This link carries a robot arm's shoulder joint on its turning base joint. It is also the visible skin.

Datum: centre of the base joint's plane, z up.
- Base joint's output: a 115.96 mm rim that enters from below to z = 56, with eight radial M4 threads at z = 52 (first at 0°, along x) and a 5 mm pin in its end face at radius 52, 10°.
- Shoulder joint: axis along y at z = 210, joint plane at y = 30. Its 115.86 mm drive enters 45 mm toward −y. Its end face has eight M4 threads (first at 22.5°) and a 5 mm pin (10° up from x) at radius 52.
- Keep 2.5 mm from both joint planes. A light ring with a lip seal closes each gap: the base joint's lip runs on this link's lower end face, close to the outer edge, and the shoulder joint's ring is bonded to the end face there.
- Beyond y = 30 the upper arm swings ±130° from upright.

Each joint loads the link with up to 176 N m. Cables run through, and a hand must reach plugs and screws behind the shoulder drive. IP65, 0 to 45 °C, 400 a year.

Two bores at right angles, joined by a bent hollow neck, with room for a hand: that is a casting. I use A356, sand-cast round one core, which suits 400 a year. Only the bores with their end faces and outer rims, the cap's seat and the screw holes are machined; the outside is painted.

- **Walls, 4 to 5.5 mm:** the neck is barely loaded. At its narrowest, with about 48 mm mean radius and 4 mm wall, bending gives 176,000 / (π × 48² × 4) = 6 MPa.
- **Shoulder flange, 6 mm:** this is the loaded spot. It spans the head from wall to wall, and its free edge runs out along the neck as half an ellipse. Eight axial screws pass through it.
- **Base end:** eight countersunk radial screws clamp the tube onto the rim. The bore is a close 116 H7, so they needn't bend the tube first. A lug behind the seat takes the pin.
- **Opening:** a face slanted by 12° cuts the head opposite the joint, 78 mm from the joint plane on its axis. Three M3 threads hold a cap there.

The part in build123d (millimetres):

```python
"""Shoulder column.

The origin is the centre of the shoulder joint's plane, y points into the head and z down to the base joint.
A hole's UP and DOWN are along the z of the plane that it is given, not the arm's.
A point (x, y, z) here is (x, 30 - y, 210 - z) from the brief's datum.
"""

import functools
import math
from types import SimpleNamespace as Sizes
from build123d import *

HALF_GAP = 2.5  # from a joint's middle plane to each shell; the light ring lies between
LARGE = Sizes(name="large", r=62, bore=58, play=0.07, half=45, bolts=52, throat=47, radial=52)
SMALL = Sizes(name="small", r=50, bore=46, play=0.04, half=40, bolts=39.5, throat=35, radial=47)
SCREWS, SCREW_START = 8, 22.5
FLANGE, SPOT_FACE, SPOT_D = 6, 1, 8
COUPLING = 13
DOWEL = (5, 10)
DOWEL_ANGLE = 10
LUG = 12
SLIP = 0.02
LEAD_IN = 0.5
CLEARANCE = {2.5: 2.9, 3: 3.4, 4: 4.5, 5: 5.5, 6: 6.6, 8: 9}  # ISO 273
PITCH = {2.5: 0.45, 3: 0.5, 4: 0.7, 5: 0.8, 6: 1, 8: 1.25}
SUNK_HEAD = {3: (6.72, 2), 4: (8.96, 2.5), 5: (11.2, 3)}  # ISO 10642: across, key
DRIVE_25 = Sizes(name="25", size=LARGE, front=56, ratio=160, rated=125, peak=176, speed=120, hub=30, hub_bolts=23, hub_dowel=26.5, hub_screw=6, hub_screws=8, spoke=10, root=9,
                 series="high-torque", limits=(87, 140, 229), gear=55, gear_bolts=51, race=43, spline_bolts=38, teeth=31.75, race_top=25, gear_top=36, screw=4, gear_grams=1310,
                 stator=42.5, stack=13, overhang=5.5, air_gap=31.5, rotor=25.5, rim=2.2, torque=(1.4, 3.9), per_amp=0.15, amps=8, wire=18, motor_grams=(332, 120),
                 brake=Sizes(r=27, length=14, torque=1.4, watts=7, grams=190))
DRIVE_20 = Sizes(name="20", size=SMALL, front=51, ratio=160, rated=60, peak=92, speed=140, hub=25, hub_bolts=18.5, hub_dowel=21.5, hub_screw=5, hub_screws=8, spoke=6, root=7,
                 series="high-torque", limits=(52, 64, 120), gear=45, gear_bolts=42, race=35, spline_bolts=30.7, teeth=25.4, race_top=25, gear_top=31, screw=3, gear_grams=810,
                 stator=30, stack=13, overhang=4.5, air_gap=21.5, rotor=16.5, rim=1.8, torque=(0.65, 1.8), per_amp=0.13, amps=4.4, wire=20, motor_grams=(166, 70),
                 brake=Sizes(r=25, length=10, torque=0.55, watts=5, grams=105))


def nest(size, depth=None, turn=0):
    """The seat of half a cartridge in a link: how deep it is, the angle of its dowel, and whether the rim that it takes is a close fit."""
    depth = depth or size.half
    return Sizes(**vars(size), depth=depth, dowel=turn + DOWEL_ANGLE, close=depth > size.radial)


LARGE_HEAD = Sizes(size=LARGE, seat=78, slant=12, lip=80, end=120, web=(49, 48), screws=((0, -56), (41, 58), (-41, 58)), rows=(
    (HALF_GAP, 62, HALF_GAP, -62, 62, 2, 5.5), (4, 62, 40, -62, 62, 2, 5.5), (5, 62, 80, -62, 62, 2, 5), (7, 62, 134, -60, 62, 2, 5),
    (8, 65, 142, -16, 60, 2.1, 4.5), (8, 70, 130, 40, 53, 2.2, 4), (6, 80, 102, 82, 50, 2.5, 4), (-2, 100, 92, 107, 51, 2.4, 4)))
SMALL_HEAD = Sizes(size=SMALL, seat=72, slant=12, lip=69, end=120, web=(42, 42), screws=((0, -44), (33, 55), (-33, 55)), rows=(
    (HALF_GAP, 50, HALF_GAP, -50, 50, 2, 5.5), (4, 50, 37, -50, 50, 2, 5.5), (5, 50, 74, -50, 50, 2, 5), (7, 50, 124, -48, 50, 2, 5),
    (8, 53, 128, -10, 48, 2.1, 4.5), (8, 58, 118, 36, 43, 2.3, 4), (5, 68, 94, 69, 42, 2.6, 4), (-4, 88, 83, 94, 45, 2.3, 4)))
COUPLED_NEST = nest(SMALL, SMALL.half + COUPLING)
COLUMN = Sizes(head=LARGE_HEAD, nest=nest(LARGE, turn=180), tube=nest(LARGE, DRIVE_25.front), length=210, side=30, offset=0, neck=(-23, 126, 92, 128, 59, 2, 4))
INNER_ARM = Sizes(head=LARGE_HEAD, nest=nest(LARGE, DRIVE_25.front), tube=COUPLED_NEST, length=205, side=35, offset=0, neck=(-13, 126, 86, 128, 50, 2, 4))
OUTER_ARM = Sizes(head=SMALL_HEAD, nest=nest(SMALL, turn=180), tube=nest(SMALL, DRIVE_20.front, 180), length=190, side=30, offset=20, neck=(-16, 112, 80, 114, 49, 2, 4))
INNER_FOREARM = Sizes(head=SMALL_HEAD, nest=nest(SMALL, DRIVE_20.front), tube=COUPLED_NEST, length=195, side=25, offset=20, neck=(-20, 114, 77, 116, 49, 2, 4))
OUTER_FOREARM = Sizes(head=SMALL_HEAD, nest=nest(SMALL, turn=180), tube=COUPLED_NEST, length=190, side=30, offset=0, neck=(-16, 112, 80, 114, 49, 2, 4))
NECK_LEAN, KNEE_BLEND = 9, 20  # the elbow's necks lean to their offset heads
CAP = 2.5
CAP_BOSS, CAP_BOSS_DEPTH, CAP_THREAD, LIP = 9, 15, 7.5, 5
UP, DOWN = (0, 0, 1), (0, 0, -1)


def polar(r, angle):
    return r * math.cos(math.radians(angle)), r * math.sin(math.radians(angle))


def circle_of(r, count, start=0):
    return [polar(r, start + 360 * k / count) for k in range(count)]


def turned(profile, mode=Mode.ADD, plane=Plane.XY):
    """Revolves (r, z) corners about the plane's normal."""
    section = Face(Wire.make_polygon([(r, 0, z) for r, z in broken(profile)]))
    return revolve(plane.location * section, Axis(plane.origin, plane.z_dir), mode=mode)


def broken(profile):
    """A profile whose corners (r, z, c) are chamfered by c."""
    points = []
    for before, corner, after in zip([profile[-1], *profile], profile, [*profile[1:], profile[0]]):
        here = Vector(corner[:2])
        ends = [here + (Vector(p[:2]) - here).normalized() * corner[2] for p in (before, after)] if len(corner) > 2 else [here]
        points += [(round(p.X, 4), round(p.Y, 4)) for p in ends]
    return points


def link_rows(link):
    r, end = link.tube.r, link.length - HALF_GAP
    start = link.length - link.tube.half - COUPLING - 4
    tube = [(link.side - r, z, link.side + r, z, r, 2, 5.5) for z in (start, (start + end) / 2, end)]
    return (*link.head.rows, link.neck, *tube)


def skin_point(rows, offset, u, angle):
    """The skin and its wall at u rows along the link, `angle` round it from the inner side."""
    k = max(0, min(int(u), len(rows) - 2))
    t = u - k
    beyond = lambda a, b: [2 * p - q for p, q in zip(a, b)]
    near = [beyond(rows[0], rows[1]), *rows, beyond(rows[-1], rows[-2])][k:k + 4]
    weights = ((1 - t) ** 3, 3 * t**3 - 6 * t * t + 4, -3 * t**3 + 3 * t * t + 3 * t + 1, t**3)  # cubic B-spline
    y0, z0, y1, z1, half, full, wall = (sum(w * v for w, v in zip(weights, column)) / 6 for column in zip(*near))
    c, s = polar(1, angle)
    reach = 1 if c >= 0 else (abs(c) ** full + abs(s) ** full) ** (-1 / full)
    across = (1 - c * reach) / 2
    x, y, z = half * s * reach, y0 + (y1 - y0) * across, z0 + (z1 - z0) * across
    if not offset:
        return Vector(x, y, z), wall
    c, s = polar(1, NECK_LEAN)
    f = max(0, min(1, (z - offset * c / s + KNEE_BLEND) / (2 * KNEE_BLEND)))
    f = f * f * (3 - 2 * f)
    return Vector(x * c - z * s, y, x * s + z * c) * (1 - f) + Vector(x - offset, y, z) * f, wall


@functools.cache
def lofted(rows, offset=0, inside=False):
    """A link's outer body, or the room one wall inside it."""
    def point(u, angle):
        p, wall = skin_point(rows, offset, u, angle)
        if not inside:
            return p
        at = lambda du, da: skin_point(rows, offset, u + du, angle + da)[0]
        if not 0 < u < len(rows) - 1:
            return p + (at(0, 180) - p).normalized() * wall
        return p - (at(0, 2) - at(0, -2)).cross(at(0.05, 0) - at(-0.05, 0)).normalized() * wall

    def quarter(u, start):
        ways = [(point(u, a + 3) - point(u, a - 3)) * 2.5 for a in (start, start + 90)]
        return Edge.make_spline([point(u, start + 15 * k) for k in range(7)], ways, parameters=list(range(7)), scale=False)

    return Solid.make_loft([Wire([quarter(k / 3, SCREW_START + 90 * q) for q in range(4)]) for k in range(3 * len(rows) - 2)])


def cap_seat(head, offset=0):
    """The slanted face under a cap: z points out of the link and y toward its neck."""
    c, s = polar(1, head.slant)
    return Plane(Rot(0, -NECK_LEAN * bool(offset), 0) * Plane((0, head.seat, 0), (-1, 0, 0), (0, c, -s)).location)


def holes(places, z, way, d, depth, plane=Plane.XY, **kind):
    """Holes that start at z. kind: tap (thread length, less than depth if blind), pitch, ream, blind, flat, counterbore (across, deep), sink (across)."""
    kind = {"tap": 0, "pitch": PITCH.get(d, 0), "ream": False, "blind": False, "flat": False, "counterbore": None, "sink": 0, "point": 140, **kind}
    return [Sizes(at=plane.from_local_coords((x, y, z)), way=plane.z_dir * way[2], d=d, depth=depth, **kind) for x, y in places]


def tapped(places, z, way, d, length, blind=False, **kind):
    return holes(places, z, way, d, length + 3 * PITCH.get(d, 0) * blind, tap=length, blind=blind, **kind)


def radial_plane(angle, centre):
    """z points outward at that angle about an upright axis, y upward."""
    return Plane(centre, (*polar(1, angle + 90), 0), (*polar(1, angle), 0))


def drilled(pattern):
    cutters = []
    for h in pattern:
        r = (h.d - h.pitch * bool(h.tap)) / 2
        profile = [(0, h.depth + r / math.tan(math.radians(h.point / 2)) * (h.blind and not h.flat)), (r, h.depth)] if h.blind else [(0, h.depth + 0.3), (h.d / 2, h.depth + 0.3)]
        if h.tap and h.blind:
            profile += [(r, h.tap), (h.d / 2, h.tap)]
        if h.counterbore:
            profile += [(h.d / 2, h.counterbore[1]), (h.counterbore[0] / 2, h.counterbore[1])]
        if h.sink:
            profile += [(h.d / 2, (h.sink - h.d) / 2), (h.sink / 2 + 0.3, -0.3)]
        else:
            profile += [(profile[-1][0], -0.3)]
        section = Face(Wire.make_polygon([(a, 0, b) for a, b in [*profile, (0, -0.3)]]))
        cutters.append(Plane(h.at, z_dir=h.way).location * Solid.revolve(section, 360, Axis.Z))
    add(cutters, mode=Mode.SUBTRACT)


def ring(inner, outer, low, high):
    return [(inner, low), (outer, low), (outer, high), (inner, high)]


def joint_circle(size):
    return circle_of(size.bolts, SCREWS, SCREW_START)


HEAD_PLANE = Plane((0, 0, 0), (-1, 0, 0), (0, 1, 0))


def tube_plane(link):
    """At the middle of the link's roll joint, z into the tube."""
    return Plane((-link.offset, link.side, link.length), (1, 0, 0), DOWN)


def over_seat(head, offset=0, height=0):
    return Solid.make_box(240, 100 + head.end - height, 120, Plane(cap_seat(head, offset).location * Pos(-120, -100, height)))


def seat_profile(size):
    return [(0, 0), (size.bore + LEAD_IN + 0.5, 0), (size.bore + LEAD_IN + 0.5, HALF_GAP - 0.5), (size.bore, HALF_GAP + LEAD_IN), (size.bore, size.depth), (0, size.depth)]


def flange_web(size, across, along, lean=0):
    """A cartridge's flange spans its link from wall to wall. Its free edge is half an ellipse, which runs out along the neck's walls"""
    with BuildSketch() as web:
        with Locations(Rot(0, 0, -lean) * Pos(0, size.r - 1 + along)):
            Rectangle(2 * size.r, 2 * size.r + along, align=(Align.CENTER, Align.MAX))
            Ellipse(across, along, mode=Mode.SUBTRACT)
    return web.sketch


def head_lumps(head, size, offset=0):
    """What stands into a head's room: the cartridge's flange, the bosses of the cap's screws and the lip of its opening."""
    seat = cap_seat(head, offset)
    with BuildPart() as lumps:
        extrude(HEAD_PLANE.offset(size.depth) * flange_web(size, *head.web, NECK_LEAN * bool(offset)), FLANGE, HEAD_PLANE.z_dir)
        for x, y in head.screws:
            with BuildSketch(seat.offset(CAP)):
                with Locations(Pos(x, y) * Rot(0, 0, (0 if x > 0 else 180) if x else -90) * Pos(8, 0)):
                    SlotCenterToCenter(16, CAP_BOSS)
            to_flange = head.seat + y * math.sin(math.radians(head.slant)) - size.depth - FLANGE / 2
            extrude(amount=-(CAP_BOSS_DEPTH if x else to_flange) - CAP)
        with BuildSketch(seat.offset(CAP)):
            with Locations((0, head.lip + 8)):
                Rectangle(2 * size.r, 16)
        extrude(amount=-CAP - LIP)
        turned(ring(0, size.throat, 0, size.depth + FLANGE + 0.3), Mode.SUBTRACT, HEAD_PLANE)
    return lumps.part


def tube_lug(link):
    """Behind the tube's seat; it takes the cartridge's dowel"""
    with BuildPart() as lug:
        with BuildSketch(tube_plane(link).offset(link.tube.depth + FLANGE)):
            with Locations(Rot(0, 0, link.tube.dowel) * Pos(link.tube.bolts + LUG / 2, 0)):
                SlotCenterToCenter(LUG, LUG)
        extrude(amount=-1.5 * FLANGE)
    return lug.part


def flange_holes(size, plane):
    return holes(joint_circle(size), size.depth + FLANGE, DOWN, CLEARANCE[4], FLANGE, plane, counterbore=(SPOT_D, SPOT_FACE))


def nest_dowel(size, plane, thick=FLANGE):
    """Beside a close rim the dowel's hole is reamed over size, so that both go in."""
    return holes([polar(size.bolts, size.dowel)], size.depth, UP, DOWEL[0] + SLIP * size.close, thick, plane, ream=True)


def head_plane(offset=0):
    return Plane(Rot(0, -NECK_LEAN * bool(offset), 0) * HEAD_PLANE.location)


def cap_threads(head, offset=0):
    return tapped(head.screws, 0, DOWN, 3, CAP_THREAD, True, plane=cap_seat(head, offset))


def radial_holes(link):
    centre = tube_plane(link).from_local_coords((0, 0, link.tube.radial))
    wall = link.tube.r - link.tube.bore
    return [h for k in range(SCREWS) for h in holes([(0, 0)], link.tube.r, DOWN, CLEARANCE[4], wall, radial_plane(360 * k / SCREWS, centre), sink=SUNK_HEAD[4][0] + 0.6)]


@functools.cache
def shell_of(rows, offset, index):
    link = LINKS[index]
    with BuildPart() as shell:
        add(lofted(rows, offset))
        add(over_seat(link.head, offset), mode=Mode.SUBTRACT)
        turned(seat_profile(link.nest), Mode.SUBTRACT, HEAD_PLANE)
        turned(seat_profile(link.tube), Mode.SUBTRACT, tube_plane(link))
        add(lofted(rows, offset, True).cut(head_lumps(link.head, link.nest, offset), tube_lug(link)), mode=Mode.SUBTRACT)
        drilled(flange_holes(link.nest, head_plane(offset)) + cap_threads(link.head, offset) + radial_holes(link)
                + nest_dowel(link.nest, head_plane(offset)) + nest_dowel(link.tube, tube_plane(link)))
    return shell.part


LINKS = (COLUMN, INNER_ARM, OUTER_ARM, INNER_FOREARM, OUTER_FOREARM)


def point(frame, *p):
    return [round(v, 3) for v in (frame * Pos(*p)).position]


link = COLUMN

result = shell_of(link_rows(link), link.offset, LINKS.index(link))
```
